Design the driven rear axle of a 97 kg rover; it turns both wheels together. All distances are from its middle and alike on both sides. Two ball bearings, bore 25 and 12 wide, have their outer faces at 55 and a spacer between them. A keyed drive hub, bore 25, fills 55 to 100, with an 8 × 7 × 32 key centred at 82. A loose sleeve, bore 25, runs from 100 to 236. The wheel hub, bore 18, runs from 236 to 292, with a 6 × 6 × 25 key centred at 266. A washer 2.5 thick and an M14 nut 17 high then clamp the whole row against the bearings' inner rings. A kerb puts 900 N on one wheel at 266. The parking brake puts 91 N m into the axle, and one wheel may have to take it all. It must slide in by hand through both bearings. Five a year.

Bending is worst at the inner end of the drive hub's keyway, at 66: 900 N × 200 mm over about 1,250 mm³ left by the keyway is 144 MPa. The notch may double that on every turn, so I take 42CrMo4. In the 18 mm ends, 91 N m over 1,020 mm³ gives 89 MPa of shear.

It is turned from bar, 628 long. Only the middle, out to 99, is ground, to 24.98 for bearings and drive hubs. Beyond it the shaft drops to 24.6, so the bearings pass over 134 mm of it without rubbing.

The step to 17.98 comes at 235, 1 mm short of the wheel hub. The nut's force therefore goes through wheel hub, sleeve and drive hub to the inner rings, and never onto the axle's own shoulder. For the same reason the thread starts 3 mm inside the hub's outer face. All keyways are closed, so the keys can't wander.

CAD program (FreeCAD, mm):

```python
"""Rear axle. Only its middle, under the bearings and the drive hubs, is ground to a sliding fit; the wheel nuts clamp the inner rings."""

import FreeCAD as App
import Part
from FreeCAD import Vector

X = Vector(1, 0, 0)
Z = Vector(0, 0, 1)
SIDES = {1: "left", -1: "right"}
SLIDE = 0.02  # off each shaft that is pushed by hand into a bearing or hub
WHEEL_X = 266
HUB_NOSE = 26
HOUSING_X = 65
BEARING_X = 55
AXLE_D, AXLE_WAIST_D, AXLE_END_D, REAR_HUB_BACK = 25, 24.6, 18, -30
AXLE_SEAT = WHEEL_X + HUB_NOSE - 1
AXLE_HALF = AXLE_SEAT + 23
DRIVE_HUB_L = 45
KEYS = {"6x6x25": (6, 6, 25, 3.5, 2.8), "8x7x32": (8, 7, 32, 4, 3.3)}  # DIN 6885: b, h, l, t1, t2


def spin(points):
    """Revolves a half section of (radius, height) about z."""
    corners = [Vector(x, 0, z) for x, z in points]
    face = Part.Face(Part.makePolygon(corners + corners[:1]))
    return face.revolve(Vector(0, 0, 0), Z, 360)


def key_seat(key, d, z):
    """A shaft's closed keyway, toward +x."""
    width, _, length, depth, _ = KEYS[key]
    x, w, l = d / 2 - depth, width / 2, length / 2
    a, b = Vector(x, -w, z - l + w), Vector(x, -w, z + l - w)
    c, e = Vector(x, w, z + l - w), Vector(x, w, z - l + w)
    slot = Part.Wire([
        Part.LineSegment(a, b).toShape(),
        Part.Arc(b, Vector(x, 0, z + l), c).toShape(),
        Part.LineSegment(c, e).toShape(),
        Part.Arc(e, Vector(x, 0, z - l), a).toShape(),
    ])
    return Part.Face(slot).extrude(X * (2 * depth))


DRIVE_KEY_X, WHEEL_KEY_X = HOUSING_X + 1 + KEYS["8x7x32"][2] / 2, WHEEL_X
AXLE_LAND, AXLE_STEP = BEARING_X + DRIVE_HUB_L - 1, WHEEL_X + REAR_HUB_BACK - 1

r, waist, small = (AXLE_D - SLIDE) / 2, AXLE_WAIST_D / 2, (AXLE_END_D - SLIDE) / 2
end = [(r, AXLE_LAND), (waist, AXLE_LAND + 1), (waist, AXLE_STEP - 1), (waist - 1, AXLE_STEP), (small, AXLE_STEP), (small, AXLE_SEAT - 2.5),
       (small - 0.5, AXLE_SEAT - 2), (7, AXLE_SEAT - 2), (7, AXLE_HALF - 1.4), (5.6, AXLE_HALF), (0, AXLE_HALF)]
axle = spin(end + [(x, -z) for x, z in reversed(end)])
for s in SIDES:
    axle = axle.cut(key_seat("8x7x32", AXLE_D, s * DRIVE_KEY_X))
    axle = axle.cut(key_seat("6x6x25", AXLE_END_D, s * WHEEL_KEY_X))

result = axle
Part.show(result)
```
